Rock is dropped onto this part of a haul truck's body and slides off its rear edge at every tip.

- Datum: the middle of the front edge, where an upright wall is welded on.
- At each side a quarter-round corner plate joins on, 3,250 mm from the middle, from the front edge to 6,880 mm behind it.
- Two long beams and cross members 250 mm wide carry it from below. The cross members lie at most 880 mm apart.
- The last cross member ends 7,850 mm behind the datum. It reaches 2,200 mm to each side.
- Load: 300 t of rock, pressing with up to 100 kPa where it lies deepest.
- It will be worn to half its thickness before it is replaced. Every tonne here is a tonne less payload.
- 30 a year.

Wear and weight pull against each other, so hardness does the work. I choose wear steel of 450 HB, 20 mm thick. With an area of 50 m² it weighs 7.9 t, and each further millimetre would add 0.39 t.

Between cross members the clear span is 880 - 250 = 630 mm. At 100 kPa a strip held at both ends has 0.1 x 630² / 12 = 3,308 N mm per mm of width. That is 50 MPa on 20 mm, and 198 MPa when worn to 10 mm, far below what this steel bears.

The floor is flat and unpierced, so nothing catches the sliding rock. It is laser-cut from several plates, as no mill rolls one this wide, and butt-welded with the seams ground flush. It is 6,500 mm wide as far back as the corner plates run. Then it narrows in a straight line to 4,400 mm at the rear edge, where the last cross member ends.

The model, in FreeCAD:

```python
"""Body floor."""

import FreeCAD as App
import Part
from FreeCAD import Vector

FLOOR_T = 20
SIDE_X, CORNER_R, FLOOR_L, TAIL_U, TAIL_X = 4250, 1000, 6880, 7850, 2200


def mirrored(points):
    return [(-p[0], *p[1:]) for p in reversed(points)]


def plate(points, t, z=0):
    """The outline through the points, t thick about the height z."""
    corners = [Vector(x, y, z - t / 2) for x, y in points]
    wire = Part.makePolygon(corners + corners[:1])
    return Part.Face(wire).extrude(Vector(0, 0, t))


FLOOR_X = SIDE_X - CORNER_R

side = [(FLOOR_X, 0), (FLOOR_X, FLOOR_L), (TAIL_X, TAIL_U)]

result = plate(side + mirrored(side), FLOOR_T)
Part.show(result)
```
